A flat copper bar at 12 kV, 60 x 6 mm, has to be held 144 mm off an earthed wall, face to face, with an M12 bolt entering the support from each end on one axis. At 50 kA peak the neighbouring phase, 210 mm away, pushes half a metre of bar sideways with 2·10⁻⁷ × 50,000² × 0.5 / 0.21 = 1190 N, which acts at the bar's mid-thickness, 147 mm from the wall. The air is indoor air from −5 to 40 °C with condensation, for which 240 mm of creepage is wanted along the surface; each panel has three such supports, 1800 a year.

Creepage decides the outline. A plain post would offer 144 mm, short of the 240 mm wanted. Six ribs, 80 mm across on a 54 mm core, add about 19.5 mm each: 144 + 6 × 19.5 = 261 mm. Two neighbours still stand 130 mm apart, rib to rib.

The core is sized by the short circuit. 1190 N × 147 mm gives 175 N m at the foot, where the resin is a ring of 54 mm round the 26 mm room for a threaded insert. That makes 175,000 / 14,600 = 12 MPa, which leaves cast epoxy a wide margin.

Both ends have the same 30 mm deep seat for an M12 insert, so 84 mm of solid resin separates live from earthed metal, and the post can be fitted either way round.

It is epoxy gelled under pressure. The ribs taper from 12.8 mm at the root to 7.2 mm at the tip, so the mould's halves pull off sideways.

CAD program (OpenSCAD, mm):

```openscad
// Post insulator. The bar's end lies on z = 0, the wall's end on z = -144.

$fn = 96;

INSERT = [26, 30]; // cast-in M12 insert: diameter and length
WALL_Y = 783; // face of the earthed wall, in the panel's depth
CONTACT_L = 72;
CONTACT_TIP = 855;
BAR_Y = CONTACT_TIP + CONTACT_L;
INSULATOR_L = BAR_Y - WALL_Y;
INSULATOR_R = 27;
eps = 0.01;

function xy(p) = [p[0], p[1]];
function unit(v) = v / norm(v);

// Arc of radius r at corner p, between its neighbours a and b.
function rounded(a, p, b, r) =
    let (
        u = unit(a - p),
        v = unit(b - p),
        half = acos(u * v) / 2,
        centre = p + unit(u + v) * r / sin(half),
        start = p + u * r / tan(half) - centre,
        from = atan2(start[1], start[0]),
        sweep = (cross(u, v) < 0 ? 1 : -1) * (180 - 2 * half),
        steps = ceil($fn * abs(sweep) / 360)
    )
    [for (i = [0 : steps]) centre + r * [cos(from + sweep * i / steps), sin(from + sweep * i / steps)]];

// A polygon; a third number rounds that corner.
module outline(points) {
    n = len(points);
    polygon([
        for (i = [0 : n - 1])
            let (p = points[i])
            each len(p) > 2
                ? rounded(xy(points[(i + n - 1) % n]), xy(p), xy(points[(i + 1) % n]), p[2])
                : [p]
    ]);
}

// Points of a rising row of rounded, drafted ribs, for a half section.
function sheds(core, tip, first, pitch, count) =
    let (root = 0.32 * pitch, crest = 0.18 * pitch)
    [
        for (k = [0 : count - 1])
            let (z = first + k * pitch)
            each [
                [core, z - root],
                [tip, z - crest, 0.8 * crest],
                [tip, z + crest, 0.8 * crest],
                [core, z + root]
            ]
    ];

// Half section of the room for an insert, open at the top.
module insert_room() {
    r = INSERT[0] / 2;
    length = INSERT[1];
    outline([
        [-eps, eps],
        [r, eps],
        [r, -8],
        [r - 2, -10],
        [r, -12],
        [r, -length, 3],
        [-eps, -length]
    ]);
}

module insulator() {
    rotate_extrude()
        difference() {
            outline([
                [0, -INSULATOR_L],
                [INSULATOR_R, -INSULATOR_L, 2],
                each sheds(INSULATOR_R, 40, 22 - INSULATOR_L, 20, 6),
                [INSULATOR_R, 0, 2],
                [0, 0]
            ]);
            insert_room();
            translate([0, -INSULATOR_L])
                mirror([0, 1])
                    insert_room();
        }
}

insulator();
```
